- Job: close the front end of an actuator's square cover tube and house the rod's seals and guide bush.
- Datum: rod axis; z = 0 at the cap's joint with the tube, positive toward the front.
- Tube: 66.6 mm square with both top corners rebated 13.8 × 5.7 mm. M6 threads, 17 deep, at (±26.2, 20.4) and (±26.2, -26.8); 3 mm dowel holes at (±19, -28). A flat gasket lies between. Inside the tube, a pair of rails on each of the four sides, 10.4 mm apart, stands in to 25.5 mm from the centre plane, just over the edge of the bush's flange.
- Rod: 44.45 mm, sliding 300 mm. When retracted onto its hard stop, its full diameter ends at z = 39.
- Seals: snap-in wiper and a U-cup 6.35 long, both for 44.45 × 50.8 glands.
- Bush: plastic, 50.88 outside, 15.1 long, with a 54 × 1.5 flange at the joint.
- Load: no thrust; only the rod's weight and stray side force.
- Outdoors, mud and water jets.
- 4,000 a year.

No thrust passes here, so the cap can be a thin zinc die casting, powder coated. It follows the tube's outline and is 30.4 mm long, within the 39 mm that the retracted rod leaves.

From the front face, the bore holds a wiper groove from 2 to 6.5 mm, a 45.2 mm land, then one 50.8 mm bore from 8.3 mm to the joint. That bore takes the U-cup and, pressed in behind it by 0.08 mm, the bush. Its flange sinks into a 1.5 mm recess, so the tube shuts it in. Glands, bush seat and dowel holes are cut in one set-up, which keeps rod and tube in line.

Pockets from the joint face leave outer walls of about 2 mm and metal round the screws and dowels. At the dowels, 2.1 mm remains toward the pocket; more would make the corner too thick to cast well. In front, four corner pockets 3.4 mm deep sink the M6 button heads.

CAD program (build123d, mm):

```python
"""Front cap. Here z = 0 is its front face, and z runs toward the tube, with the joint at z = 30.4."""

import functools
import math
from build123d import *

GAP = 0.4
X_CAP, X_TUBE = -388.8, -358
X_CAP_END = X_TUBE - GAP
TUBE, LAND, SHOULDER, SHOULDER_R = 66.6, 39, 27.6, 4
PORT_R = 5.2
PORTS = [(side * 26.2, z) for z in (20.4, -26.8) for side in (-1, 1)]  # measured from the rod's axis
TUBE_DOWELS = [(side * 19, -28) for side in (-1, 1)]
TUBE_DOWEL = 3
DOWEL_PAD = 3.6
CAP_POCKET, CAP_POCKET_R, CAP_MOUTH, CAP_DRAFT = 3.4, 5.9, 47, 0.6
CAP_WALL, CAP_HUB, CAP_LAND, BUSH_FLANGE = 2, 54, 45.2, 1.5
CAP_BORE = 50.8
WIPER_GROOVE = (2, 6.5)
SEAL_GROOVE = (8.3, 15.3)
STOCK = 0.5


def slope(degrees):
    return math.tan(math.radians(degrees))


def rounded(sketch, radius):
    """The largest face of a sketch, with its sharp corners filleted."""
    face = sketch.faces().sort_by(SortBy.AREA)[-1]

    def sharp(vertex):
        spot = Vector(vertex)
        ways = [edge.tangent_at(t) for edge in face.edges() for t in (0, 1) if (edge.position_at(t) - spot).length < 1e-4]
        return abs(ways[0].dot(ways[1])) < 0.999

    return face.fillet_2d(radius, [v for v in face.vertices() if sharp(v)])


def drafted(sketch, plane, amount, draft=0, nose=0):
    """A flat outline, set on a plane and extruded; it narrows by the draft as it goes, and nose rounds its far edges."""
    with BuildPart(mode=Mode.PRIVATE) as part:
        for face in sketch.faces():
            face = plane * face
            extrude(face if face.normal_at().dot(plane.z_dir) * amount > 0 else -face, amount=abs(amount), taper=draft)
        if nose:
            fillet(part.edges().group_by(Axis(plane.origin, plane.z_dir * amount), tol_digits=3)[-1], nose)
    return part.part


def peg(plane, diameter, amount, draft=0):
    """A round boss, pin or hole from a plane's origin."""
    way = Plane(plane.origin, plane.x_dir, plane.z_dir * math.copysign(1, amount))
    if draft:
        return Solid.make_cone(diameter / 2, diameter / 2 - abs(amount) * slope(draft), abs(amount), way)
    return Solid.make_cylinder(diameter / 2, abs(amount), way)


def turned(profile):
    """A solid of revolution about Z from (radius, z) corners."""
    with BuildPart(mode=Mode.PRIVATE) as part:
        with BuildSketch(Plane.XZ):
            Polygon(*profile, align=None)
        revolve(axis=Axis.Z)
    return part.part


def box_outline(u0, u1, v0, v1, radius=0):
    with BuildSketch(mode=Mode.PRIVATE) as sketch:
        with Locations(((u0 + u1) / 2, (v0 + v1) / 2)):
            if radius:
                RectangleRounded(abs(u1 - u0), abs(v1 - v0), radius)
            else:
                Rectangle(abs(u1 - u0), abs(v1 - v0))
    return sketch.sketch


def mirrored(half):
    """A symmetric outline from the corners of its right half, counter-clockwise."""
    with BuildSketch(mode=Mode.PRIVATE) as sketch:
        Polygon(*half, *[(-u, v) for u, v in reversed(half)], align=None)
    return sketch.sketch


def tube_outline():
    """Square, with both top corners rebated."""
    half = TUBE / 2
    with BuildSketch(mode=Mode.PRIVATE) as sketch:
        add(mirrored([(half, -half), (half, SHOULDER), (LAND / 2, SHOULDER), (LAND / 2, half)]))
        fillet([v for v in sketch.vertices() if abs(v.X) > LAND / 2 + 1 and v.Y > 0], SHOULDER_R)
    return rounded(sketch.sketch, 1)


@functools.cache
def cap_skin():
    """In the cap's own frame: its front face on z = 0."""
    length = X_CAP_END - X_CAP
    with BuildPart(mode=Mode.PRIVATE) as part:
        add(drafted(tube_outline(), Plane.XY.offset(length), -length, CAP_DRAFT))
        for u, v in PORTS:
            su, sv = math.copysign(1, u), math.copysign(1, v)
            add(drafted(box_outline(u - su * CAP_POCKET_R, u + su * 20, v - sv * CAP_POCKET_R, v + sv * 20, 5), Plane.XY, CAP_POCKET, 3), mode=Mode.SUBTRACT)
    return part.part


def reamed(plane, size, depth):
    """A blind dowel hole, with the drill's point behind it."""
    way, core = math.copysign(1, depth), size / 2 - 0.1
    return plane * turned([(0, 0), (size / 2 + 0.3, 0), (size / 2, way * 0.3), (size / 2, depth), (core, depth), (core, depth + way), (0, depth + way * (1 + core / slope(59)))])


def seat(plane, diameter, depth):
    """A bored seat with its lead-in."""
    lead = math.copysign(0.5, depth)
    return plane * turned([(0, -lead), (diameter / 2 + 0.5, -lead), (diameter / 2 + 0.5, 0), (diameter / 2, lead), (diameter / 2, depth), (0, depth)])


def port_pad(u, v, radius):
    """The metal round a screw port, out to its corner."""
    su, sv = math.copysign(1, u), math.copysign(1, v)
    return box_outline(u - su * radius, u + su * 20, v - sv * radius, v + sv * 20, radius)


CAP_LENGTH, DOWEL_DEPTH = X_CAP_END - X_CAP, 7.5


@functools.cache
def cap_room():
    joint = Plane.XY.offset(CAP_LENGTH)
    with BuildSketch(mode=Mode.PRIVATE) as pockets:
        half = TUBE / 2 - CAP_WALL
        add([box_outline(CAP_WALL - LAND / 2, LAND / 2 - CAP_WALL, 0, half), box_outline(-half, half, -half, PORTS[0][1] - PORT_R - 0.4)])
        Circle(CAP_HUB / 2, mode=Mode.SUBTRACT)
        add([*(port_pad(u, v, PORT_R + 0.4) for u, v in PORTS[2:]), *(box_outline(u - math.copysign(DOWEL_PAD, u), 2 * u, PORTS[2][1] + PORT_R + 0.4, -TUBE) for u, _ in TUBE_DOWELS)], mode=Mode.SUBTRACT)
    with BuildPart(mode=Mode.PRIVATE) as part:
        add([drafted(rounded(face, 1.5), joint, CAP_POCKET + 2 - CAP_LENGTH, 1.2, 0.6) for face in pockets.faces()])
        add(peg(joint, CAP_BORE - 0.5, SEAL_GROOVE[0] + STOCK - CAP_LENGTH, 1.05))
        add(peg(Plane.XY.offset(SEAL_GROOVE[0] + STOCK), CAP_LAND - 0.5, WIPER_GROOVE[0] - SEAL_GROOVE[0], 2))
        add([peg(Plane((u, v, CAP_LENGTH)), 7.4, CAP_POCKET - CAP_LENGTH, 1.1) for u, v in PORTS])
    return part.part


def cap_outside():
    return cap_skin() - peg(Plane.XY, CAP_MOUTH + 0.2, WIPER_GROOVE[0] + STOCK, 3)


with BuildPart() as part:
    add(cap_outside())
    add(cap_room(), mode=Mode.SUBTRACT)
    # the wiper's groove, the land, the bore for seal and bush, and the recess for the bush's flange
    add([peg(Plane.XY.offset(WIPER_GROOVE[0]), CAP_BORE, WIPER_GROOVE[1] - WIPER_GROOVE[0]),
         peg(Plane.XY, CAP_LAND, CAP_LENGTH),
         seat(Plane.XY.offset(CAP_LENGTH - BUSH_FLANGE), CAP_BORE, SEAL_GROOVE[0] + BUSH_FLANGE - CAP_LENGTH),
         peg(Plane.XY.offset(CAP_LENGTH), CAP_HUB + 0.4, -BUSH_FLANGE),
         *(reamed(Plane((u, v, CAP_LENGTH)), TUBE_DOWEL, -DOWEL_DEPTH) for u, v in TUBE_DOWELS)], mode=Mode.SUBTRACT)

result = part.part
```
